A drone's whole generator set, about 11 kg, hangs from the top of its controller box, and that top is this piece; landings load it with 3 g. From the centre of the box, which measures 194 x 168 mm outside with 10 mm corners, six posts tapped M4 stand at x = -88, 0 and 88 and y = -75 and 75, and four rubber isolators with 14 mm necks carry the set at x = ±84 and y = ±57. Leads pass through three grommets made for 16 mm holes, at (42, 44), (65, 34) and (-56, 44), and the yearly number is 150.

This is a structural plate first and a cover second. At 3 g the isolators pull with 11 x 9.81 x 3 / 4 = 81 N on average. Each one's centre is only 18 mm from a corner post, so the plate bends over a short span: 1.5 N m. If a strip just 22 mm wide at the post, less the 4.5 mm screw hole, took all of it, 2.28 mm plate would see about 100 MPa, and about 150 at the corner by the radiator, which carries about half as much again. 6061-T6 yields at 240.

It stays flat, so laser cutting is the only forming step. The outline follows the box at 194 x 168 mm with 10 mm corners.

Six 4.5 mm holes take the posts' screws, four 14 mm holes the isolators' necks, and three 16 mm holes the grommets. Tumbling rounds the cut edges, which matters for the rubber necks, and anodising follows.

CAD program (FreeCAD, mm):

```python
"""Box lid."""

import FreeCAD as App
import Part
from FreeCAD import Vector

CLEAR = {2.5: 2.9, 3: 3.4, 4: 4.5, 5: 5.5, 6: 6.6}
PLATE_T = 2.28
ENGINE_Y = -195
HANGERS = [(x, ENGINE_Y + y) for x in (-84, 84) for y in (-57, 57)]
ISOLATOR_NECK = 14
BOX = (194, 168)
BOX_R = 10
BOX_POSTS = [(x, y) for x in (-88, 0, 88) for y in (-75, 75)]
LID_GROMMETS = ((42, 44), (65, 34), (-56, 44))


def make_box_lid():
    width, depth = BOX
    lid = Part.makeBox(width, depth, PLATE_T, Vector(-width / 2, -depth / 2, 0))
    corners = [e for e in lid.Edges if e.BoundBox.ZLength > PLATE_T / 2]
    lid = lid.makeFillet(BOX_R, corners)
    cutters = []
    for d, holes in ((CLEAR[4], BOX_POSTS), (ISOLATOR_NECK, [(x, y - ENGINE_Y) for x, y in HANGERS]), (16, LID_GROMMETS)):
        for x, y in holes:
            cutters.append(Part.makeCylinder(d / 2, PLATE_T + 2, Vector(x, y, -1)))
    return lid.cut(cutters)


result = make_box_lid()
Part.show(result)
```
